The arm turns a model aircraft's nose leg from a servo's output. Datum: the output axis, with the arm pointing along +x.

- Output spline: 20 teeth, 4.8 mm over flat crests 0.24 of a pitch wide, 4.35 mm at roots 0.2 of a pitch wide. It stands 2.6 mm out of the servo's case, which the arm mustn't touch.
- Retaining screw: 2.3 x 4.5 mm, head 4.5 x 1.5 mm. It needs at least 3 mm in the output, where the hole is 4.1 mm deep.
- Steering pin on the leg: 2.5 mm, parallel to the axis. It slides between 8 and 15 mm from the axis as the leg turns.
- Load, either way: 3.5 N at the pin, steady; 0.19 N m about the axis with the wheel jammed.
- Largest sweep: 25 mm radius.

Users push the arm on by thumb, and it must stay on before the screw is in. Outdoors, damp. 200,000 a year.

The pin changes its distance as it swings, so it runs in a slot. At 2.7 mm wide and from 3.5 to 20.2 mm, the slot covers the pin's path with room to spare.

The arm is moulded in PA6, tough enough for knocks and a little elastic, which suits a push fit. The socket is 0.03 mm smaller than the spline and 2.2 mm deep, so the hub stays 0.4 mm off the case. A chamfered mouth guides it on. The socket's core must be sized on the first shots.

The blade is 8.2 x 1.6 mm, leaving 2.75 mm either side of the slot. The closed tip makes both sides share the load. Jammed, I estimate 60 N mm at a side's root: 60 / 2.02 = 30 MPa. That is under damp nylon's yield, about 45 MPa. A 6.2 mm blade would have sides only 1.75 mm wide, and 60 / 0.82 = 73 MPa, so a jam could leave it bent.

The screw's head sits in a 0.8 mm recess over a 0.9 mm floor, so 3.6 mm of thread enters the output. Two short stubs flank the 6.6 mm hub.

CAD program (CadQuery, mm):

```python
"""Slotted arm."""

import math
import cadquery as cq

DRAFT = 0.5
EDGE_R = 0.25
TAB_CORNER_R = 0.4
SPLINE_D = 4.8
SPLINE_ROOT_D = 4.35
SPLINE_TEETH = 20
ARM_REACH, ARM_W, ARM_T, ARM_TIP_R = 22.2, 8.2, 1.6, 2.4  # wide enough that a jammed wheel doesn't bend the slot's sides for good
ARM_SLOT_FROM, ARM_SLOT_TO, ARM_SLOT_W = 3.5, 20.2, 2.7
ARM_HUB_D, ARM_HUB_H, STUB_X, STUB_W, STUB_SPAN = 6.6, 3.9, 1.5, 3.0, 10.2
SOCKET_DEPTH, SOCKET_GRIP, ARM_HOLE_D, ARM_RECESS_D, ARM_RECESS_DEPTH = 2.2, 0.03, 2.5, 4.7, 0.8


def polar(r, degrees):
    return r * math.cos(math.radians(degrees)), r * math.sin(math.radians(degrees))


def spline_outline(play=0.0):
    """The output's serrations, with flat crests and roots."""
    step = 360 / SPLINE_TEETH
    tooth = [(SPLINE_ROOT_D, -0.4), (SPLINE_D, -0.12), (SPLINE_D, 0.12), (SPLINE_ROOT_D, 0.4)]
    return [polar((d + play) / 2, (k + share) * step) for k in range(SPLINE_TEETH) for d, share in tooth]


def mouth(x, y, z, d, way, size):
    """The cone that chamfers a hole of diameter d, which runs from z upward (way 1) or downward (-1)."""
    return cq.Workplane(obj=cq.Solid.makeCone(
        d / 2 + size, d / 2 - size / 2, 1.5 * size, cq.Vector(x, y, z), cq.Vector(0, 0, way)
    ))


blade = (
    cq.Workplane("XY")
    .sketch()
    .push([(ARM_REACH / 2, 0)])
    .rect(ARM_REACH, ARM_W)
    .reset()
    .vertices(">X")
    .fillet(ARM_TIP_R)
    .finalize()
    .extrude(ARM_T, taper=DRAFT)
)
stub = (
    cq.Workplane("XY")
    .sketch()
    .push([(STUB_X, 0)])
    .rect(STUB_W, STUB_SPAN)
    .reset()
    .vertices()
    .fillet(TAB_CORNER_R)
    .finalize()
    .extrude(ARM_T, taper=DRAFT)
)
hub = (
    cq.Workplane("XY")
    .circle(ARM_HUB_D / 2)
    .extrude(ARM_HUB_H, taper=DRAFT)
    .faces(">Z")
    .edges()
    .fillet(EDGE_R)
)
arm = blade.union(stub).faces(">Z").edges().fillet(EDGE_R).union(hub)

# Slot for the nose leg's steering pin
arm = arm.cut(
    cq.Workplane("XY")
    .center((ARM_SLOT_FROM + ARM_SLOT_TO) / 2, 0)
    .slot2D(ARM_SLOT_TO - ARM_SLOT_FROM, ARM_SLOT_W)
    .extrude(ARM_T)
)

# Socket for the 4.8 mm, 20-tooth output spline: it is tight, so the arm pushes on by thumb and stays without play
arm = arm.cut(
    cq.Workplane("XY")
    .workplane(offset=ARM_HUB_H)
    .polyline(spline_outline(-SOCKET_GRIP))
    .close()
    .extrude(-SOCKET_DEPTH)
)
arm = arm.cut(mouth(0, 0, ARM_HUB_H, SPLINE_ROOT_D, -1, 0.35))

# Screw hole and the recess for its head
arm = arm.cut(cq.Workplane("XY").circle(ARM_HOLE_D / 2).extrude(ARM_HUB_H))
arm = arm.cut(cq.Workplane("XY").circle(ARM_RECESS_D / 2).extrude(ARM_RECESS_DEPTH))

result = arm
```
